Behind a robot's scrubbing roller, dirty water is sucked out of a low channel across the machine. We need the channel's front wall, which drags on the floor.

- It hangs in a groove of an aluminium hood: a round seat 4.3 mm across that opens downward through a 2.3 mm slit. In work the seat's centre is 19 mm above the floor.
- The groove is 522 mm long and open at its ends, so the part can be slid in. Sealing flaps stand across the channel with their inner faces 258.9 mm to each side of the middle.
- Water and air must enter from the front along the whole length, through at least 400 mm² in total.
- It has to follow uneven tiles and resist detergent.
- 2,000 a year; it wears and is replaced.

EPDM stands water and detergent and bends over tile joints. The blade is a 2 mm strip under a 4 mm round bead, which slides along the groove and can't drop through the slit.

The strip reaches 23 mm below the bead's centre. The floor is at 19, so the edge lies over by 4 and keeps contact as it wears or crosses a dip.

Sixteen notches, 10 wide at 32 pitch, let water and air in. They are 7 high: 4 is used up by the lying edge and at least 3 stays open. That gives 16 × 10 × 3 = 480 mm², less about 27 for the corners, which are rounded by 2 mm against tearing.

At 517.6 mm long, the blade ends 0.1 short of each sealing flap. It is pressed in a mould that parts along the middle of the strip, which forms bead and notches together. Moulded rubber of this length can come out some 4 mm longer or shorter, so the blade is moulded overlong and its ends are cut to 517.6, +0/−1. A blade cut 1 short only lets in a little more air at its ends.

The part in FreeCAD (millimetres):

```python
"""Front blade. The origin is the bead's centre at mid-length; in work the floor lies at z = -19.

The heights among the constants are taken with the cleaning head lifted by 18.
"""

import math
import FreeCAD as App
import Part
from FreeCAD import Vector

ROLLER_D = 68
ROLLER_Z = 52
END_X = 261
BLADES = [(-106, 37), (-90, 37)]
BEAD_D = 4
BLADE_T = 2
BLADE_HALF = END_X - 2.2
LAY_OVER = 4
BLADE_H = BLADES[0][1] - ROLLER_Z + ROLLER_D / 2 + LAY_OVER
NOTCHES, NOTCH_PITCH, NOTCH = 16, 32, (10, 7)


def make_blade():
    """The blade before its notches are cut: a rubber strip with a bead that slides into the hood."""
    x, y = -BLADE_HALF, BLADE_T / 2
    neck_z = -math.sqrt((BEAD_D / 2) ** 2 - y ** 2)
    left, right = Vector(x, -y, neck_z), Vector(x, y, neck_z)
    bead = Part.Arc(left, Vector(x, 0, BEAD_D / 2), right).toShape()
    strip = Part.makePolygon([right, Vector(x, y, -BLADE_H), Vector(x, -y, -BLADE_H), left])
    profile = Part.Face(Part.Wire([bead] + strip.Edges))
    return profile.extrude(Vector(2 * BLADE_HALF, 0, 0))


wide, high = NOTCH
notch = Part.makeBox(wide, 2 * BLADE_T, 2 * high, Vector(-wide / 2, -BLADE_T, -BLADE_H - high))
notch = notch.makeFillet(2, [e for e in notch.Edges if e.BoundBox.YLength > BLADE_T])
notches = [notch.translated(Vector((k - (NOTCHES - 1) / 2) * NOTCH_PITCH, 0, 0)) for k in range(NOTCHES)]

result = make_blade().cut(notches).removeSplitter()
Part.show(result)
```
